The thumb of a prosthetic hand needs a fixed root that also houses its motor. The datum is the middle of the thumb's hinge: X to the fingertips, Y to the little finger, Z to the back of the hand. The hinge's axis is turned 20 degrees from Y, about Z.

- The moving thumb has a tongue 9 mm wide. It slopes 62 degrees down from X when open, and bends 60 degrees.
- The hinge's brass pin is 2.53 mm thick and 13.5 mm long, with a countersunk head of 4.4 mm. It is pressed in from the side away from the palm.
- The motor with its spool and end bearing is 12 x 10 mm in section. It lies flat, parallel to the hinge, 8 mm toward the fingers and at Z 13. It reaches from 5.5 mm outside the datum to 39.2 mm into the palm.
- A plate at Z 18 closes it from above.
- The tendon leaves the spool downward, midway along the hinge and 5 mm toward the fingers, with up to 33 N.
- The palm's cover lies at about Z 9 to 12; it ends near Y 3, where its side rises to Z 23. M2 screws come through it at (-15, 8.2) and (12.6, 22.7).
- It should look like the ball of a thumb.

100 a year.

One printed ABS piece joins hinge, motor and palm, so the tendon's 33 N close inside it and don't load the screws.

The motor lies in a box with 1.6 mm walls that rises through the palm's cover to the plate. Its seat is open upward: the drive is laid in and the plate shuts it. Because the spool's drum lies midway along the hinge, the tendon drops straight to the thumb through a 3 mm hole, with no guide to rub on.

The fork has a gap of 9.4 mm for the tongue. Toward the palm the top is cut to the cover's own curve with 0.2 mm of play. Two 6 mm pegs stand in the cover and locate the base, and each holds an M2 insert. A rounded block round the motor forms the ball of the thumb.

It prints with the fork upward, so that the faces on which the thumb runs stand upright and come out smooth. The pin's hole is reamed.

The part in CadQuery (millimetres):

```python
"""Thumb base.

The origin is the middle of the palm's rear face, on the wrist's axis. The brief's datum, the middle of the hinge, lies at (20, -33, -29); the axes point the same ways.
"""

import math
import cadquery as cq

SKIRT_Z = -6  # where the palm's cover meets the shell on the back of the hand
COVER_ROWS = [(0, 29.6, -17.4), (4, 29, -18.3), (12, 30.2, -19.6), (24, 30.2, -18.4), (36, 30.4, -17.4), (47, 32.6, -18.6), (58, 32.8, -19.3), (65, 32.8, -19.3), (69, 32.8, -19.3)]
COVER_FULL = 6
PLAY = 0.2  # between printed pieces that slide together
HAND_INSERT = (2, 3)
INSERT_ROOM = 1
HINGE_R = 5  # the fork's round end, and from the pin to the palm side
HINGE_ROOM = 5.4
HINGE_ROOF = 5.3
FORK_GAP = 9.4
HINGE_END = 4.95
PIN_L = 13.5
PIN_HEAD = 4.4
PIN_LAND = 0.2
PRESS_HOLE = 2.5
TENDON_D = 0.5
FINGER_WIDEST = 0.45  # a section is widest at this share of its height
THUMB_ROOT = (20, -33, -29, 20, 62)
THUMB_BASE_ROWS = [((20, -25, SKIRT_Z - 0.4, 0, 90), 14.2, 18.5, -18.4), ((20, -27, -16, 4, 90), 14.2, 18.5, -18.6), ((18, -29.4, -22.4, 14, 80), 12, 15.6, -13)]
THUMB_FORK_ROWS = [(0, 8.3, 16.5, -5.3), (5.8, 7.8, 16.2, -5.2)]
THUMB_FULL = (2.6, 3.2)
THUMB_DRUM, THUMB_WALL = 8, 1.6
THENAR, THENAR_CORNER, THENAR_EDGE = ((-3, 23.5), (5, 44.5)), 7, 3  # the ball of the thumb, round the drive
THUMB_SCREW = (32.6, -10.3)
THUMB_SEAT_Z, THUMB_PEG = -16.6, 6  # two pegs of the base stand in the palm cover
PALM_BOTTOM = -14.8
MOTOR_W, MOTOR_H, MOTOR_GEARS, MOTOR_CAN, MOTOR_BACK = 12, 10, 9, 15, 32  # N20 gear motor with encoder
MOTOR_BOSS = 4
ENCODER_ROOM = (8.6, 0.7)
MOTOR_Z = -3
MOTOR_PLAY = 0.15
BULKHEAD = 1.6
SPOOL_D = 9
SPOOL_L = 7
SPOOL_HUB = 3.8
SPOOL_FLANGE = 0.8
SPOOL_DRUM = 5.5
SPOOL_R = (SPOOL_DRUM + TENDON_D) / 2
SPOOL_ON = 2  # from the motor's face
DRUM_AT = SPOOL_ON + (SPOOL_HUB + SPOOL_L - SPOOL_FLANGE) / 2
BEARING_ON = 9.2
BEARING_T = 3
DRIVE_END = BEARING_ON + BEARING_T + 2 * MOTOR_PLAY
BAY_Z = MOTOR_Z - MOTOR_W / 2
RETAINER_T = 2  # the retainer is the plate that shuts the motor's seat
RETAINER_EYE = 3
RETAINER_Z = BAY_Z - RETAINER_T
THUMB_LONG_SCREW = (5, -24.8)  # it goes on through the cover into the thumb's base


def polar(radius, angle):
    return radius * math.cos(math.radians(angle)), radius * math.sin(math.radians(angle))


def superellipse(angle, full):
    """The point of the unit superellipse in that direction."""
    c, s = polar(1, angle)
    return polar((abs(c) ** full + abs(s) ** full) ** (-1 / full), angle)


def arch(x, half, high, full, base):
    """A half section across X that stands on z = base, or hangs from it if high is negative."""
    unit = [superellipse(a, full) for a in range(0, 181, 15)]
    points = [cq.Vector(x, half * u, base + high * v) for u, v in unit]
    rise = cq.Vector(0, 0, high * math.radians(15))
    bow = cq.Edge.makeSpline(points, tangents=[rise, rise * -1], parameters=list(range(len(points))), scale=False)
    return cq.Wire.assembleEdges([bow, cq.Edge.makeLine(points[-1], points[0])])


def oval(plane, half, top, bottom, full, mid):
    """A closed section on plane: half as wide along its x, from bottom to top along its y, widest at mid; full above and below."""
    unit = [superellipse(a, full[not 0 <= a <= 180]) for a in range(-90, 270, 15)]
    points = [(half * u, mid + v * (top - mid if v > 0 else mid - bottom)) for u, v in unit]
    return cq.Workplane(plane).spline(points, periodic=True, parameters=list(range(len(points) + 1)), makeWire=True).val()


def span(x, y, z):
    """A box between two values along each axis."""
    return cq.Workplane(origin=(x[0], y[0], z[0])).box(x[1] - x[0], y[1] - y[0], z[1] - z[0], centered=False)


def rod(d, z):
    """A cylinder on the Z axis, between two heights."""
    return cq.Workplane(origin=(0, 0, z[0])).circle(d / 2).extrude(z[1] - z[0])


def both(half):
    return -half, half


def turned(axis, angle):
    return cq.Location((0, 0, 0), axis, angle)


def thumb_frame(x, y, z, turn, slope):
    return cq.Location((x, y, z)) * turned((0, 0, 1), turn) * turned((0, 1, 0), slope) * turned((1, 0, 0), 180)


THUMB_AT = thumb_frame(*THUMB_ROOT)
THUMB_PLAN = cq.Location((THUMB_ROOT[0], THUMB_ROOT[1], 0)) * turned((0, 0, 1), THUMB_ROOT[3])  # level, with Y along the root's hinge
THUMB_MOTOR_Z = RETAINER_Z - MOTOR_H / 2  # it lies flat under the retainer
THUMB_DRIVE = THUMB_PLAN * cq.Location(cq.Plane((THUMB_DRUM, DRUM_AT, THUMB_MOTOR_Z), (0, 0, -1), (0, -1, 0)))


def thumb_plane(z):
    """A workplane on the thumb's plan, at that height."""
    return cq.Workplane(cq.Plane(THUMB_PLAN * cq.Location((0, 0, z))))


def digit_section(place, half, back, palm, full):
    plane = cq.Plane(place * cq.Location(cq.Plane.named("YZ")))
    return oval(plane, half, back, palm, full, palm + (back - palm) * FINGER_WIDEST)


def fork_waste(side):
    """What is cut from the end of a segment that lies toward +X, to leave its fork; the pin's head is on that side."""
    sink = PIN_L / 2 - PIN_LAND - PIN_HEAD / 2  # where the head's cone would end on the axis
    wide = PIN_HEAD / 2 + PLAY
    profile = [(0, -12), (PRESS_HOLE / 2, -12), (PRESS_HOLE / 2, sink + PRESS_HOLE / 2), (wide, sink + wide), (wide, 12), (0, 12)]
    pin = cq.Workplane("XY").polyline([(r, side * y) for r, y in profile]).close().revolve(360, (0, 0, 0), (0, 1, 0))
    return (
        span((-12, 0), both(12), (-9, 22))
        .cut(cq.Workplane("XZ").circle(HINGE_END).extrude(12, both=True))
        .union(span((-12, HINGE_ROOM), both(FORK_GAP / 2), (-9, HINGE_ROOF)))
        .union(pin)
    )


def motor_seat(wide, high):
    """The room of a motor, its spool and its bearing block, in the drive's frame; it is open toward +X. The gearbox's corners stand against the can's cradle."""
    half, deep, past = wide / 2 + MOTOR_PLAY, high / 2, high / 2 + 1
    can = (-MOTOR_GEARS - MOTOR_CAN, -MOTOR_GEARS - MOTOR_PLAY)
    room = rod(MOTOR_W + 2 * MOTOR_PLAY, can).intersect(span((-deep - MOTOR_PLAY, past), both(half + 1), (-MOTOR_BACK, 0)))
    room = room.union(span((0, past), both(half), can))
    for z in ((can[1], 0), (BEARING_ON, DRIVE_END)):
        room = room.union(span((-deep, past), both(half), z))
    room = room.union(span((-deep - MOTOR_PLAY, past), both(half), (-MOTOR_BACK - PLAY, can[0])))
    for d, z in ((MOTOR_BOSS + 2 * MOTOR_PLAY, (0, BULKHEAD)), (SPOOL_D + 3 * PLAY, (BULKHEAD, BEARING_ON))):
        room = room.union(rod(d, z)).union(span((0, past), both(d / 2), z))
    d, z = ENCODER_ROOM[0], (-MOTOR_BACK - ENCODER_ROOM[1], -MOTOR_BACK)  # the magnet's recess runs out through the wall's rim
    return room.union(rod(d, z)).union(span((0, high), both(d / 2), z))


def thumb_housing(grow, z):
    """The plan of the walls round the thumb's drive, at that height, larger all round by grow."""
    low, high = DRUM_AT - DRIVE_END - grow, DRUM_AT + MOTOR_BACK + PLAY + grow
    return thumb_plane(z).center(THUMB_DRUM, (low + high) / 2).rect(MOTOR_W + 2 * (MOTOR_PLAY + grow), high - low)


sections = [digit_section(thumb_frame(*frame), *sizes, THUMB_FULL) for frame, *sizes in THUMB_BASE_ROWS]
sections += [digit_section(THUMB_AT * cq.Location((x, 0, 0)), *sizes, THUMB_FULL) for x, *sizes in THUMB_FORK_ROWS]
floor = THUMB_MOTOR_Z - MOTOR_H / 2 - MOTOR_PLAY - THUMB_WALL

(u0, u1), (v0, v1) = THENAR
ball = (
    thumb_plane(floor)
    .center((u0 + u1) / 2, (v0 + v1) / 2)
    .rect(u1 - u0, v1 - v0)
    .extrude(PALM_BOTTOM - floor)
    .edges("|Z")
    .fillet(THENAR_CORNER)
    .edges("<Z")
    .fillet(THENAR_EDGE)
)

housing = (
    thumb_housing(THUMB_WALL, floor)
    .extrude(RETAINER_Z - floor)
    .edges("|Z")
    .fillet(THUMB_WALL)
    .edges("<Z")
    .fillet(THUMB_WALL - PLAY)
)

# the palm's cover, larger all round by the play
ends = {0: -PLAY, len(COVER_ROWS) - 1: PLAY}
cover = cq.Solid.makeLoft(
    [arch(x + ends.get(k, 0), half + PLAY, crown - SKIRT_Z - PLAY, COVER_FULL, SKIRT_Z) for k, (x, half, crown) in enumerate(COVER_ROWS)]
)

screws = cq.Workplane(origin=(0, 0, THUMB_SEAT_Z)).pushPoints([THUMB_LONG_SCREW, THUMB_SCREW])
pegs = screws.circle(THUMB_PEG / 2).extrude(floor + 1 - THUMB_SEAT_Z)
# for heat-set inserts (thread, length), with room under them
insert_holes = screws.circle((HAND_INSERT[0] + 1) / 2).extrude(-(HAND_INSERT[1] + INSERT_ROOM))

half_turn = turned((0, 0, 1), 180)
x = THUMB_DRUM - SPOOL_R + TENDON_D
tendon_hole = thumb_plane(THUMB_MOTOR_Z).center(x, 0).circle(RETAINER_EYE / 2).extrude(THUMB_ROOT[2] + HINGE_R - 2 - THUMB_MOTOR_Z)

base = (
    cq.Workplane(obj=cq.Solid.makeLoft(sections))
    .cut(cq.Workplane(obj=fork_waste(-1).val().moved(THUMB_AT * half_turn)))
    .union(ball)
    .cut(cq.Workplane(obj=cover))
    .union(housing)
    .union(pegs)
    .cut(insert_holes)
    .cut(cq.Workplane(obj=motor_seat(MOTOR_W, MOTOR_H).val().moved(THUMB_DRIVE * half_turn)))
    .cut(thumb_housing(0, RETAINER_Z).extrude(-RETAINER_Z))  # for the retainer's tab
    .cut(tendon_hole)  # the tendon drops straight to the thumb
)

result = base
```
